- Works as one of a pair, 22 mm apart, that turns the lift tube of a mower's front head.
- Datum: the tube's axis, with the head at working height. The tube is 32 mm outside and passes through both.
- A hydraulic ram's 16 mm pin: 22 mm ahead and 108 above. With its helper springs it pulls the pair rearward with up to 375 N m.
- A stay's 16 mm pin: 40 mm ahead and 155 above. It holds the head's pitch, and pulls forward with 1.1 kN, or 9.2 kN when the head strikes a stump, on a lever of 111 mm about the tube.
- Swing: 23 degrees rearward, 11 forward.
- A flat cover stands 50 mm behind the axis, from 140 mm above it upward.
- Open to rain and grass. 300 a year.

The stump blow sets the strength. Each crank takes half of 9.2 kN on 111 mm, which is 510 N m at the tube. There the plate is 56 mm wide with a 32.3 mm hole. In 6 mm that leaves 2,530 mm³ and 202 MPa, under the 235 MPa of S235. Plate of 4 mm would see 302 MPa and yield. The ram's 375 N m for the pair is less than half as much.

The outline is the tight envelope of three circles: radius 28 at the tube, 22 at the ram pin and 20 at the stay pin. The last is held small for the cover: at full lift the edge comes within about 6 mm of it.

Laser cutting gives all three holes in one setting, so their spacing agrees across the pair. The pin holes are 16.3 mm. The tube's hole has 0.3 mm of play, which the weld closes.

The part in CadQuery (millimetres):

```python
"""Crank."""

import math
import cadquery as cq

LUG = 6
PIVOT = (-380, 165)
ROCK_D = 32
RAM_PIN = (-402, 273)
STAY_PIN = (-420, 320)
RAM_PIN_D = 16


def polar(r, angle):
    return r * math.cos(math.radians(angle)), r * math.sin(math.radians(angle))


def hull(plane, *circles):
    """The outline round circles (x, y, r), listed counter-clockwise; r = 0 is a corner."""
    pairs = list(zip(circles, circles[1:] + circles[:1]))
    normals = [
        math.degrees(math.atan2(b[1] - a[1], b[0] - a[0]) - math.acos((a[2] - b[2]) / math.dist(a[:2], b[:2])))
        for a, b in pairs
    ]

    def on(circle, angle):
        dx, dy = polar(circle[2], angle)
        return circle[0] + dx, circle[1] + dy

    outline = cq.Workplane(plane).moveTo(*on(circles[0], normals[-1]))
    for k, (a, b) in enumerate(pairs):
        if a[2]:
            middle = normals[k - 1] + (normals[k] - normals[k - 1]) % 360 / 2
            outline = outline.threePointArc(on(a, middle), on(a, normals[k]))
        outline = outline.lineTo(*on(b, normals[k]))
    return outline.close()


ram, stay = [(x - PIVOT[0], z - PIVOT[1]) for x, z in (RAM_PIN, STAY_PIN)]
crank = (
    hull("XZ", (0, 0, 28), (*ram, 22), (*stay, 20))
    .moveTo(0, 0).circle((ROCK_D + 0.3) / 2)
    .moveTo(*ram).circle((RAM_PIN_D + 0.3) / 2)
    .moveTo(*stay).circle(16.3 / 2)
    .extrude(LUG / 2, both=True)
)

result = crank
```
